Inside the hip unit of a walking aid, this part passes the force of a compression spring, 35 to 280 N, to a sliding carrier and keeps the two in line. Take the carrier's spring-side face at its lowest working position as datum: the carrier has a 6 mm reamed hole, 6 mm deep, on the spring's axis; an acetal sleeve with a 6.05 mm bore lies fixed from 6.5 to 22.5 mm below, and the housing leaves a 6 mm circle on the axis free down to 24.7 mm below the datum. The spring is 17 mm outside and 11.4 mm inside, in an 18.5 mm bore. The carrier rises 8 mm and may drop 0.5 mm; at full lift it tips with 82 N against the sleeve, once a stride for a million strides, in grease. Yearly need: 4,000.

The part seats a spring, pushes a carrier and steadies it in a sleeve, all on one axis. It can therefore be fully round: turned from bar in one piece, with no angle to set at assembly.

- **Flange:** 16.5 mm across and 1.5 mm thick. It carries the spring's end and clears the 18.5 mm bore by 1 mm all round.
- **Pilot:** 11.2 mm across and 3 mm high, 0.2 mm under the spring's inside, so the coil stays centred.
- **Stem:** 5.97 mm across and 24 mm long. At the 0.5 mm overtravel it still clears the housing. At full lift 24 − 8 − 6.5 = 9.5 mm stays in the sleeve.

With 82 N at the middle of that length, 13.3 mm from the carrier, the stem sees 82 × 13.3 / 20.9 mm³ = 52 MPa, low for stainless 303. This steel also turns cleanly and does not rust against the acetal. Chamfers of 0.5 mm lead the stem and the spring in.

CAD program (FreeCAD, mm):

```python
"""Spring guide. Round, so it needs no clocking: its stem drops through the carrier's eye into the sleeve, and the spring keeps it there.

z points toward the spring, from the flange's face that the spring stands on; the carrier's face, the brief's datum, lies at z = -1.5.
"""

import FreeCAD as App
import Part
from FreeCAD import Vector

BORE_LEAD_IN = 0.5
PILOT_D, PILOT_L = 11.2, 3
GUIDE_FLANGE_D, GUIDE_FLANGE_T, STEM_D, STEM_L, STEM_PLAY = 16.5, 1.5, 6, 24, 0.03


def lathe_section(profile):
    """The half section of a round piece, from its (radius, z) corners."""
    points = [Vector(r, 0, z) for r, z in profile]
    return Part.Face(Part.makePolygon(points + points[:1]))


def guide_profile():
    stem, flange, pilot, c = (STEM_D - STEM_PLAY) / 2, GUIDE_FLANGE_D / 2, PILOT_D / 2, BORE_LEAD_IN
    tail = -GUIDE_FLANGE_T - STEM_L
    return [(0, tail), (stem - c, tail), (stem, tail + c), (stem, -GUIDE_FLANGE_T), (flange, -GUIDE_FLANGE_T), (flange, 0),
            (pilot, 0), (pilot, PILOT_L - c), (pilot - c, PILOT_L), (0, PILOT_L)]


guide = lathe_section(guide_profile()).revolve(Vector(0, 0, 0), Vector(0, 0, 1), 360)

result = guide
Part.show(result)
```
